The outer side of a robot's left thigh needs a cover between the knee and the drive above it. It is there for looks and against knocks, and carries no load.

The datum is the knee's axis and the thigh's middle plane. The aluminium frame's outer face stands 24 mm out at the knee and up to 58 mm above it, dips to 16 mm at 88 mm above, and returns to 24 mm at 180 mm. The frame has three M3 threads: 15 mm forward and 6 below; 6 forward and 52 above; 34 forward and 204 above.

The drive's housing is a drum of 62 mm radius, centred 20 mm behind and 251 mm above the knee. Its own cover begins 57 mm out, so stay below 55 mm. The robot works indoors. We build 50 a year and have no money for moulds.

Without a mould, a shaped cover at this volume is best printed. I use ASA, which is tough enough for knocks, and print it with the visible side up so that no support marks it.

The back follows the frame: flat at the knee, bulging inwards to 18 mm and flat again near the drive. The front swells from about 30 mm out at the knee to about 40 mm under the drive, so the leg's outline runs on into the drum. The upper edge is an arc of 63 mm radius round the drive, which leaves a 1 mm gap.

Two triangular windows take out much of the thick middle and save printing time. The three M3 screws go down deep counterbores and clamp only 3 mm of plastic, so short screws do even where the cover is thickest.

The model, in FreeCAD:

```python
"""Thigh lattice left."""

import math

import FreeCAD as App
import Part
from FreeCAD import Vector

X, Y = Vector(1, 0, 0), Vector(0, 1, 0)
KNEE_MOTOR = (20, 251)
THIGH_OUTER = 24
KNEE_R = 30


def polar(radius, degrees):
    return radius * math.cos(math.radians(degrees)), radius * math.sin(math.radians(degrees))


def joined(arcs):
    """A face inside arcs (start, middle, end) and the straight lines between them."""
    edges = []
    for (start, middle, end), following in zip(arcs, arcs[1:] + arcs[:1]):
        if (end - start).Length > 1e-4:
            edges.append(Part.Arc(start, middle, end).toShape())
        if (following[0] - end).Length > 1e-4:
            edges.append(Part.LineSegment(end, following[0]).toShape())
    return Part.Face(Part.Wire(edges))


def outline(*corners, r=0):
    """A polygon of corners (u, v) or (u, v, radius); r rounds those that name no radius."""
    points, arcs = [Vector(c[0], c[1], 0) for c in corners], []
    for k, (p, corner) in enumerate(zip(points, corners)):
        radius = corner[2] if len(corner) > 2 else r
        if not radius:
            arcs.append((p, p, p))
            continue
        a, b = (points[k - 1] - p).normalize(), (points[(k + 1) % len(points)] - p).normalize()
        half = a.getAngle(b) / 2
        leg = radius / math.tan(half)
        arcs.append((p + a * leg, p + (a + b).normalize() * (radius / math.sin(half) - radius), p + b * leg))
    return joined(arcs)


def belt(*circles):
    """The outline of a belt laid anticlockwise round circles (u, v, radius); a negative radius is a hollow curve."""
    normals = []
    for (u, v, r), (u2, v2, r2) in zip(circles, circles[1:] + circles[:1]):
        normals.append(math.atan2(v2 - v, u2 - u) - math.acos((r - r2) / math.hypot(u2 - u, v2 - v)))
    arcs = []
    for k, (u, v, r) in enumerate(circles):
        sweep = (normals[k] - normals[k - 1]) % (math.tau if r >= 0 else -math.tau)
        arcs.append(tuple(Vector(u, v, 0) + Vector(*polar(r, math.degrees(normals[k - 1] + sweep * f)), 0) for f in (0, 0.5, 1)))
    return joined(arcs)


def along_x(sketch, x0, x1):
    """Extrudes a sketch in (y, z)."""
    place = App.Placement(X * x0, App.Rotation(Vector(1, 1, 1), 120))
    return sketch.transformed(place.toMatrix()).extrude(X * (x1 - x0))


def along_y(sketch, y0, y1):
    """Extrudes a sketch in (x, z)."""
    place = App.Placement(Y * y0, App.Rotation(X, 90))
    return sketch.transformed(place.toMatrix()).extrude(Y * (y1 - y0))


CLEARANCE = 3.4  # ISO 273
COUNTERBORE = 6
GRIP = 3
LATTICE_SCREWS = [(-15, -6), (-6, 52), (-34, 204)]


def make_thigh_lattice_left():
    cover = along_x(belt((0, 8, KNEE_R - 3), (229, 20, -200), (66, 206, 4), (-37, 213, 4)), 18, 50)
    cover = cover.common(along_y(outline((THIGH_OUTER, -40), (THIGH_OUTER, 60), (17, 88), (THIGH_OUTER, 176), (THIGH_OUTER, 240), (48, 240), (40, 180, 200), (29, 90, 200), (33, 40, 100), (30, -40)), -60, 100))
    cover = cover.cut(Part.makeCylinder(126 / 2, 60, Vector(0, *KNEE_MOTOR), X))
    for window in (outline((-30, 196), (-24, 160), (36, 174), r=5), outline((-26, 148), (-8, 60), (46, 166), r=7)):
        cover = cover.cut(along_x(window, 0, 60))
    cover = cover.cut(along_x(belt((5, -2, 11), (6, 34, 6)), 29, 60))
    for y, z in LATTICE_SCREWS:
        cover = cover.cut(Part.makeCylinder(COUNTERBORE / 2, 20.3, Vector(THIGH_OUTER + GRIP, y, z), X))
        cover = cover.cut(Part.makeCylinder(CLEARANCE / 2, GRIP + 0.6, Vector(THIGH_OUTER - 0.3, y, z), X))
    return cover


result = make_thigh_lattice_left()
Part.show(result)
```
